When a robot's wheel drops into a hole, the tail of its swing arm strikes a rubber ring, and that ends the travel. What holds the ring is still missing.

- Ring: 20 mm outside, 12 mm bore, 14 mm long.
- It is carried by a 12 mm aluminium plate with an M8 thread right through. Distances count from the plate's face.
- The arm's tail is 14 mm thick and moves between 13 and 27 mm from that face. The ring must lie in the same band.
- A washer of 16 mm diameter goes over the outer end and must not pinch the ring.
- Load: about 300 N with the wheel hanging, 1 kN in a knock, across the axis at the ring's middle.
- The arm's hub leaves a radius of 22 mm free round the thread.
- Outdoors, in spray. 240 a year.

A stepped sleeve does this, clamped to the plate by one long M8 screw through its 8.2 mm bore. It is turned and parted from stainless 303 bar, which needs no coating in the spray.

The collar is 20 mm in diameter and 13 mm long, and brings the ring level with the arm's tail. Its wide foot matters: a 1 kN knock acts 20 mm from the plate, and the foot passes that moment to the plate's face. A bare screw would have to take it in bending.

The last 1 mm of the collar is turned down to 15 mm in diameter. A plain collar, as wide as the ring, would end at 13 mm, just where the tail begins. A tail that squeezes the ring would move in beside it with no gap, and a small error in length would let it strike the steel rim. Turned down, the collar leaves 1 mm beside the tail, which can press 2 mm into the ring's 4 mm wall before it is level with the washer's rim.

The neck is 11.96 mm in diameter, so the ring slides on. It is 14.2 mm long, 0.2 mm more than the ring, so the washer seats on metal. At the neck's root, the knock bends it with 1,000 x 7 = 7,000 N mm. Over 131 mm³ that is 53 MPa.

The model, in OpenSCAD:

```openscad
// Buffer post.

$fn = 96;

SLIP = 0.04;
END_PLAY = 0.2;
BUFFER_D = 20;
BUFFER_FROM = 13;
EYE_BORE = 12;
EYE_W = 14;
LAND_D = 15;  // the collar's end, turned down
TAIL_GAP = 1;  // between the full collar and the arm's tail
BORE_R = 4.1;
CHAMFER = 0.3;

// An M8 screw clamps it on its collar, which takes the bending; its neck carries a buffer.
// The end of its collar is turned down, so that the arm's tail can squeeze the ring without striking steel.
module buffer_post() {
    collar_r = BUFFER_D / 2;
    r = LAND_D / 2;
    neck_r = (EYE_BORE - SLIP) / 2;
    step = BUFFER_FROM - TAIL_GAP;
    end = BUFFER_FROM + EYE_W + END_PLAY;

    // Half the section, as (radius, z)
    rotate_extrude()
        polygon([
            [BORE_R, 0],
            [collar_r - CHAMFER, 0],
            [collar_r, CHAMFER],
            [collar_r, step - CHAMFER],
            [collar_r - CHAMFER, step],
            [r, step],
            [r, BUFFER_FROM - CHAMFER],
            [r - CHAMFER, BUFFER_FROM],
            [neck_r, BUFFER_FROM],
            [neck_r, end - CHAMFER],
            [neck_r - CHAMFER, end],
            [BORE_R, end]
        ]);
}

buffer_post();
```
